The engine hood's end wall stands in front of the radiator and must let its air through. Design this wall as a single sheet.

Origin is its lower corner; x runs along it, z up. It covers a space 830 wide and 678.5 high, backed by a welded frame of 30 square bars along all four edges. The radiator's core, 76 behind, spans x 312 to 728 and z 98 to 478. An exhaust pipe, 48 across, passes through at x 415, z 605; the engine rocks on rubber mounts, so leave it at least 10 all round. Two hinge ears are welded on at x 140 and 690, between z 4 and 32, and carry the hood when it tips.

Hot air and salt spray are the daily conditions. Keep hands away from the core. 60 a year are needed.

Air needs many openings, and one small punch can make them all. The wall is a sheared blank of 1.5 mm S235, slotted on a turret press; at 60 a year a special tool wouldn't pay. Salt spray would soon rust bare S235, so the wall is painted once it is welded to its frame, the edges of the slots too.

The slots are upright, 8 mm wide and 50 mm long, at 26 mm pitch. Rows are 34 mm apart and every other one is shifted by half a pitch, so the slots interlock. That leaves 5 mm of metal between neighbours, over three times the thickness, and opens 44% of the slotted area. A hand can't pass, and a finger can't reach the core through a slot: behind one 8 mm wide ISO 13857 asks for 20 mm, and the core is 76 behind. Slots 10 mm wide at 30 mm pitch would open 47%, but they ask for 80 mm, 4 more than there is.

There are 352 slots in two fields, x 62 to 330 and 360 to 784, from z 85 to 543. They cover the core except for a plain strip 30 mm wide, and stay clear of the frame bars. The plain band below leaves sound metal, backed by the bottom bar, for the hinge ears.

The exhaust hole is 80 mm, which gives the pipe 16 mm all round.

The model, in CadQuery:

```python
"""Hood end panel, drawn flat from its lower corner: x along it, y up (the brief's z), its thickness about z = 0."""

import cadquery as cq

BAR_H = 40
FLOOR_Z = 2445
FLOOR_Y = (-200, 630)
FLOOR_TOP = FLOOR_Z + BAR_H
HOOD_TOP = 3167
HOOD_T = 1.5
HOOD_W = FLOOR_Y[1] - FLOOR_Y[0]
HOOD_H = HOOD_TOP - FLOOR_TOP - HOOD_T
PANEL_GAP = 2
SLOT_W, SLOT_L, SLOT_PITCH, SLOT_ROW, SLOT_Z = 8, 50, 26, 34, 110  # so narrow that no finger reaches the core
END_FIELDS, END_ROWS = ((66, 11), (364, 17)), 13
EXHAUST_Y, EXHAUST_Z, EXHAUST_D = 215, 3092, 80
PANEL_H = HOOD_H - PANEL_GAP
EXHAUST_HOLE = (EXHAUST_Y - FLOOR_Y[0], EXHAUST_Z - FLOOR_TOP - PANEL_GAP)


def slot_rows(fields, rows):
    """Each row of slots as (x of the first, y, count); every other row is staggered, and one slot shorter."""
    return [(first + row % 2 * SLOT_PITCH / 2, SLOT_Z + row * SLOT_ROW, count - row % 2) for first, count in fields for row in range(rows)]


slots = [(x + k * SLOT_PITCH, y) for x, y, count in slot_rows(END_FIELDS, END_ROWS) for k in range(count)]

result = (
    cq.Workplane("XY")
    .workplane(offset=-HOOD_T / 2)
    .rect(HOOD_W, PANEL_H, centered=False)
    .pushPoints(slots)
    .slot2D(SLOT_L, SLOT_W, 90)
    .pushPoints([EXHAUST_HOLE])
    .circle(EXHAUST_D / 2)
    .extrude(HOOD_T)
)
```
